A gas spring that balances a robot's arm hangs between two fixed ears and swings through 67° as the arm moves. This part joins the spring's cylinder to its two swing pins. The datum is the point where the swing axis crosses the cylinder's axis. The ears' inner faces are 101 mm to each side. The pins are 25 mm thick, have shoulders at 93.4 mm, and end 65 mm from the datum. They run in sealed needle bearings of 25 × 32 × 24 mm, with 3 mm thrust washers. The cylinder has a nose 63.9 mm across and 59 mm long, and behind it a face with four M8 threads on an 86 mm circle. It pulls with up to 20 kN towards its nose. The hall is dusty. 500 are made each year.

The pull should press the cylinder against this part, not hang on screws. So the nose passes through a 64 mm bore and the face bears on the back. Four M8 screws only keep it there.

A plain disc of S355, 188 × 56 mm, does the rest. Turning it from bar needs no pattern or weld. The 56 mm leave 12 mm of steel above and below each 32 mm bearing seat, and are 3 mm less than the nose.

Each seat carries 10 kN. Even if the whole pull acted at the middle, the ring beside the bore would bend with 10,000 × 78 / 64,800 = 12 MPa.

Spot faces 90 mm from the centre carry the thrust washers, which leaves 0.4 mm of play at each pin's shoulder. The seats are 27 mm deep, so the pins end 2 mm short of the floor. The rim clears the ears by 7 mm.

The model, in build123d:

```python
"""Balancer head."""

import math
from dataclasses import dataclass
from build123d import *

LEAD_IN = 0.5
TIGHT = 0.012  # m5 or N6 at a bearing ring that turns; a ring that stands sits in a seat of its own size
PITCH = {3: 0.5, 4: 0.7, 5: 0.8, 6: 1, 8: 1.25, 10: 1.5, 12: 1.75, 16: 2, 20: 2.5, 24: 3}
CLEAR = {3: 3.4, 4: 4.5, 5: 5.5, 6: 6.6, 8: 9, 10: 11, 12: 13.5, 16: 17.5, 20: 22}
X, Y, Z = Vector(1, 0, 0), Vector(0, 1, 0), Vector(0, 0, 1)


def facing(normal, x=0, y=0, z=0):
    """The plane through (x, y, z) that looks along normal."""
    return Plane((x, y, z), x_dir=Y if abs(normal.X) > 0.9 else X, z_dir=normal)


def polar(radius, angle):
    return radius * math.cos(math.radians(angle)), radius * math.sin(math.radians(angle))


def circle(pcd, count, start=None):
    """A bolt circle; unless told where to start it straddles the x axis."""
    return [polar(pcd / 2, (180 / count if start is None else start) + 360 * k / count) for k in range(count)]


def outline(corners):
    """A flat face through corners (x, y), or (x, y, radius) where one is rounded."""
    with BuildSketch(mode=Mode.PRIVATE) as sketch:
        Polygon(*[c[:2] for c in corners], align=None)
        for x, y, radius in (c for c in corners if len(c) == 3):
            fillet(sketch.vertices().sort_by_distance((x, y, 0))[0], radius)
    return sketch.sketch.face()


def panel(x0, x1, y0, y1, radius=None):
    return [(x, y, radius) if radius else (x, y) for x, y in ((x0, y0), (x1, y0), (x1, y1), (x0, y1))]


def turn(profile, plane=Plane.XY, mode=Mode.ADD):
    """Revolves corners (r, z) about the plane's normal."""
    side = Plane(plane.origin, x_dir=plane.x_dir, z_dir=-plane.y_dir)
    revolve(side * outline(profile), Axis(plane.origin, plane.z_dir), mode=mode)


def slab(corners, plane, start, end, blend=0, taper=0, mode=Mode.ADD):
    """Extrudes an outline from start to end along the plane's normal; blend rounds the edges of both ends."""
    with BuildPart(mode=Mode.PRIVATE) as block:
        extrude(plane.offset(start) * outline(corners), abs(end - start), dir=plane.z_dir * math.copysign(1, end - start), taper=taper)
        if blend:
            ends = block.faces().filter_by(GeomType.PLANE).filter_by(lambda f: abs(f.normal_at().dot(plane.z_dir)) > 0.999)
            fillet([edge for face in ends for edge in face.edges()], blend)
    add(block.part, mode=mode)


def sunk(plane, at, profile):
    tool = Solid.revolve(Face(Wire.make_polygon([(r, 0, z) for r, z in profile])), 360, Axis.Z)
    return [tool.moved(plane.location * Pos(x, y)) for x, y in at]


@dataclass
class Seat:
    """A finished bore (here N6, for a needle bearing) with a lead-in, opened out from a cored hole (0: from the solid)."""

    plane: Plane
    d: float
    depth: float
    cored: float = 0
    through: bool = False

    def tools(self):
        r, floor = self.d / 2, -self.depth - self.through
        return sunk(self.plane, [(0, 0)], [(0, floor), (r, floor), (r, -LEAD_IN), (r + 2 * LEAD_IN, LEAD_IN), (0, LEAD_IN)])


@dataclass
class Holes:
    """Drilled holes. thread: the tapped length (d is then the thread's); flat: a spot face or counterbore; over: cast metal above the plane; fine: a fine pitch."""

    plane: Plane
    at: list
    d: float
    depth: float
    thread: float = 0
    through: bool = False
    flat: bool = False
    reamed: bool = False
    over: float = 0
    fine: float = 0

    @property
    def drill(self):
        return round(self.d - (self.fine or PITCH[self.d]) + 0.01, 1) if self.thread else self.d

    @property
    def point(self):
        return 0 if self.flat else self.drill / 2 * math.tan(math.radians(31))

    def tools(self):
        r, core, top = self.d / 2, self.drill / 2, self.over + 0.2
        if self.through or self.flat:
            floor = -self.depth - self.through
            return sunk(self.plane, self.at, [(0, floor), (r, floor), (r, top), (0, top)])
        step = [(core, -self.thread), (r, -self.thread)] if self.thread else []
        return sunk(self.plane, self.at, [(0, -self.depth - self.point), (core, -self.depth), *step, (r, top), (0, top)])

    def places(self, above=0):
        return [self.plane.location * Pos(x, y, above) for x, y in self.at]


def cleared(plane, at, size, depth):
    return Holes(plane, at, CLEAR[size], depth, through=True)


def machine(*cuts):
    if cuts:
        add([tool for cut in cuts for tool in cut.tools()], mode=Mode.SUBTRACT, clean=False)


@dataclass
class Turned:
    """A turned shape from z = start: outside and inside are steps (diameter, up to z). Edges are chamfered, but not those of small drilled bores."""

    start: float
    outside: list
    inside: list = ()
    fits: tuple = ()  # diameters that are finished to a fit
    thread: tuple = None  # diameter, pitch, from z, to z; its relief lies under from
    neck: tuple = None  # diameter, from z, to z of a groove in which a hob runs out

    @property
    def end(self):
        return self.outside[-1][-1]

    def contour(self, steps, side):
        """Corners (r, z) with z rising; a step (d at its start, d at its end, up to z) is a cone."""
        corners, z0 = [], self.start
        for k, (*d, z1) in enumerate(steps):
            r0, r1 = d[0] / 2, d[-1] / 2
            edged = len(d) == 1 and (side > 0 or d[0] > 14 or d[0] > 10 and d[0] in self.fits)
            first = edged and (k == 0 or side * (r0 - steps[k - 1][-2] / 2) > LEAD_IN + 0.1)
            last = edged and (k == len(steps) - 1 or side * (r1 - steps[k + 1][0] / 2) > LEAD_IN + 0.1)
            corners += [(r0 - side * LEAD_IN, z0), (r0, z0 + LEAD_IN)] if first else [(r0, z0)]
            corners += [(r1, z1 - LEAD_IN), (r1 - side * LEAD_IN, z1)] if last else [(r1, z1)]
            z0 = z1
        return [c for k, c in enumerate(corners) if k == 0 or math.dist(c, corners[k - 1]) > 1e-6]

    @property
    def relief(self):
        """Diameter, from z, to z of the thread's run-out groove."""
        d, pitch, z0, _ = self.thread
        return d - 1.6 * pitch, z0 - 3.15, z0

    def build(self):
        outer = self.contour(self.outside, 1)
        inner = self.contour(self.inside, -1) if self.inside else [(0, self.start), (0, outer[-1][1])]
        turn(outer + inner[::-1])
        if self.thread:
            d, z0, z1 = self.relief
            turn(panel(d / 2, self.thread[0] / 2 + 1, z0, z1), mode=Mode.SUBTRACT)
        if self.neck:
            d, z0, z1 = self.neck
            turn(panel(d / 2, d, z0, z1), mode=Mode.SUBTRACT)


def turned_piece(shape, *cuts):
    with BuildPart() as part:
        shape.build()
        machine(*cuts)
    return part.part


def side(corners, y0, y1, blend=0, mode=Mode.ADD):
    """Extrudes a side view (x, z) from y0 to y1."""
    slab(corners, Plane.XZ, -y1, -y0, blend, mode=mode)


PIN_JOURNAL = 25
CYLINDER_NOSE = 64
CYLINDER_SCREWS = circle(86, 4)
BALANCER_HEAD_HALF = 28
HEAD_FLAT = 90
NEEDLE_CUP = (PIN_JOURNAL, 32, 24)
BALANCER_HEAD = Turned(-BALANCER_HEAD_HALF, [(188, BALANCER_HEAD_HALF)], [(CYLINDER_NOSE, BALANCER_HEAD_HALF)], fits=(CYLINDER_NOSE,))
TRUNNION_FACES = [facing(X * s, HEAD_FLAT * s) for s in (1, -1)]
HEAD_CUTS = {
    **{f"spot face {k + 1}": Holes(plane.offset(4), [(0, 0)], 44, 4, flat=True) for k, plane in enumerate(TRUNNION_FACES)},
    **{f"bearing seat {k + 1}": Seat(plane, NEEDLE_CUP[1] - 2 * TIGHT, NEEDLE_CUP[2] + 3) for k, plane in enumerate(TRUNNION_FACES)},
    "screw holes": cleared(facing(Z, z=BALANCER_HEAD.end), CYLINDER_SCREWS, 8, 2 * BALANCER_HEAD_HALF),
}

result = turned_piece(BALANCER_HEAD, *HEAD_CUTS.values())
```
